Each slot of a small motor's stator holds two coil sides, of different phases at 220 V, and this part must close the slot and keep them apart. It is pushed in endwise after winding, over a length of 69 mm. Measured from the inside of the slot lining's two lips, which leave a gap of 3.2 mm, the slot is 8.5 mm wide and about 13.4 mm deep. The coils start 1.9 mm up in the middle, falling at 15 degrees to either side, with a 2 mm lane between them. The winding may reach 130 °C and is varnished afterwards; 240,000 are needed a year.

The part has to insulate, stay stiff while it is pushed 69 mm along a wound slot, and stand 130 °C. Glass-filled PBT does that, and 240,000 a year suit injection moulding.

The section is a T. Its base is 7.8 mm wide and laps each lip of the lining by 2.3 mm, so no wire can find the opening. The roof slopes at 15 degrees, like the coils that it keeps from sliding out. The web is 1.4 mm thick at its root in the 2 mm lane, so it passes the coils without scraping, and 12.5 mm high, which leaves about 1 mm at the slot's bottom.

The web thins by about 0.8 degrees per side for the mould, which parts at the flat base. Both ends are pointed: the web slopes back and the base's corners are cut, so either end finds its way between the wires.

CAD program (CadQuery, mm):

```python
"""Slot wedge. z = 0 lies on the liner's lips. Its roof bears on the two coils of a slot, its web stands between them, and both ends are pointed."""

import math
import cadquery as cq

SHEET_T, SHEETS = 0.5, 128
STACK_L = SHEETS * SHEET_T
SLOTS = 12
HALF_PITCH = 180 / SLOTS  # from a tooth to a slot
SLOT_TOP = 31
LINER_T = 0.2
LINER_PLAY = 0.05
LINING = LINER_PLAY + LINER_T
WEDGE_W, WEDGE_WEB, WEDGE_WEB_H, WEDGE_NOSE = 7.8, 1.4, 12.5, (2, 0.8)  # laps each lip by 2.3, for a path of 3.5 from wire to iron
INSULATOR_T = 2.5
COIL_INNER = 32
WOUND_L = STACK_L + 2 * INSULATOR_T


def slope(height, degrees):
    return height * math.tan(math.radians(degrees))


roof = lambda y: COIL_INNER / math.cos(math.radians(HALF_PITCH)) - SLOT_TOP - LINING - slope(y, HALF_PITCH)
side = [(WEDGE_W / 2, 0), (WEDGE_W / 2, roof(WEDGE_W / 2)), (WEDGE_WEB / 2, roof(WEDGE_WEB / 2)), (WEDGE_WEB / 2 - slope(WEDGE_WEB_H, 0.7), WEDGE_WEB_H)]
end, (nose, cut) = WOUND_L / 2, WEDGE_NOSE
wedge = (
    cq.Workplane("YZ")
    .polyline(side + [(-y, z) for y, z in side[::-1]])
    .close()
    .extrude(end, both=True)
    .edges("|Z")
    .chamfer(cut)
)
for way in (1, -1):
    wedge = wedge.cut(
        cq.Workplane("XZ")
        .polyline([(way * end, 1), (way * end, WEDGE_WEB_H + 1), (way * (end - 2 * nose), WEDGE_WEB_H + 1), (way * (end - nose), roof(0))])
        .close()
        .extrude(WEDGE_W, both=True)
    )

result = wedge
```
